- Carries the piston's thrust to both jaws of a gripper. Datum: the rod's axis and the line through two drive pins.
- Pins: 1/8 inch hardened dowels, 11.1 mm long, 13.5 mm to each side. Each carries a roller 5.95 x 5.7 mm, on which a jaw's 5.5 mm thick tongue runs.
- Rod: 8 mm, tapped M3 in its end; its length can be cut to suit. The screw takes 1.9 N·m.
- It travels in a slot 12.6 mm wide. The floor behind is 3.8 mm from the pins' line at one end of the stroke; a cover in front is 7.9 mm away at the other.
- Load: 350 N sideways at each pin, cancelling. If one jaw blocks, 700 N sideways and 208 N of thrust on one pin.
- 1,500 a year, greased for life.

One blocked jaw is the case that matters, because it tries to prise the driver off the rod. Thrust alone gives 208 × 13.5 = 2.8 N·m. Every millimetre between the rod's end and the pins' line adds 0.7, so the rod's seat is only 0.5 mm behind that line. The total is then about 3.2 N·m; the M3 joint starts to gape at about 3.6.

The part is milled from 42CrMo4 bar and hardened. A 5.9 mm groove all round leaves two 2.95 mm cheeks joined by a 7 mm web, which makes a fork at each end. The eyes have a 3.3 mm radius and clear the floor by 0.5 mm. They are ground to a press fit on the pins.

At 11.8 mm wide it runs 0.4 mm clear of each slot wall, and the rod's socket centres it.

The model, in CadQuery:

```python
"""Jaw driver."""

import cadquery as cq

LEAD_IN = 0.3
JAW_SLOT = 12.6
ROD_D = 8
TONGUE = 5.5
DRIVE_PIN_D = 3.18
DRIVE_Y = 13.5  # from the rod to each drive pin
DRIVER_WIDTH = JAW_SLOT - 0.8  # its forks meet the jaws' tongues before it can turn into the slot's walls
DRIVER_EYE_R = 3.3
FORK_GAP = TONGUE + 0.4
WEB_WIDTH, WEB_BOTTOM = 7, -2.7
WEB_TOP = 0.5  # the rod ends almost level with the pins, so that side thrust doesn't prise the joint
DRIVER_EYE_D = DRIVE_PIN_D - 0.015  # ground to a press fit on the bought dowel
DRIVER_HOLE = 3.4

# Two cheeks on a web; their chamfers lead the tongues into the forks
cheek = (
    cq.Workplane("YZ", origin=(FORK_GAP / 2, 0, 0))
    .slot2D(2 * DRIVE_Y + 2 * DRIVER_EYE_R, 2 * DRIVER_EYE_R)
    .extrude((DRIVER_WIDTH - FORK_GAP) / 2)
    .faces("<X or >X")
    .edges()
    .chamfer(LEAD_IN)
)

# Eyes for the drive pins
cheek = (
    cheek.faces(">X")
    .workplane(origin=(0, 0, 0))
    .pushPoints([(s * DRIVE_Y, 0) for s in (1, -1)])
    .cskHole(DRIVER_EYE_D, DRIVER_EYE_D + 2 * LEAD_IN, 90)
)

web = (
    cq.Workplane("XY", origin=(0, 0, WEB_BOTTOM))
    .box(FORK_GAP, WEB_WIDTH, WEB_TOP - WEB_BOTTOM, centered=(True, True, False))
)
driver = web.union(cheek).union(cheek.mirror("YZ"))

# Pilot for the rod, and the screw's hole
driver = (
    driver.faces(">Z")
    .workplane(origin=(0, 0, 0))
    .cboreHole(DRIVER_HOLE, ROD_D, DRIVER_EYE_R - WEB_TOP)
    .cut(
        cq.Workplane(
            obj=cq.Solid.makeCone(
                ROD_D / 2,
                ROD_D / 2 + LEAD_IN,
                LEAD_IN,
                pnt=cq.Vector(0, 0, DRIVER_EYE_R - LEAD_IN),
            )
        )
    )
)

result = driver
```
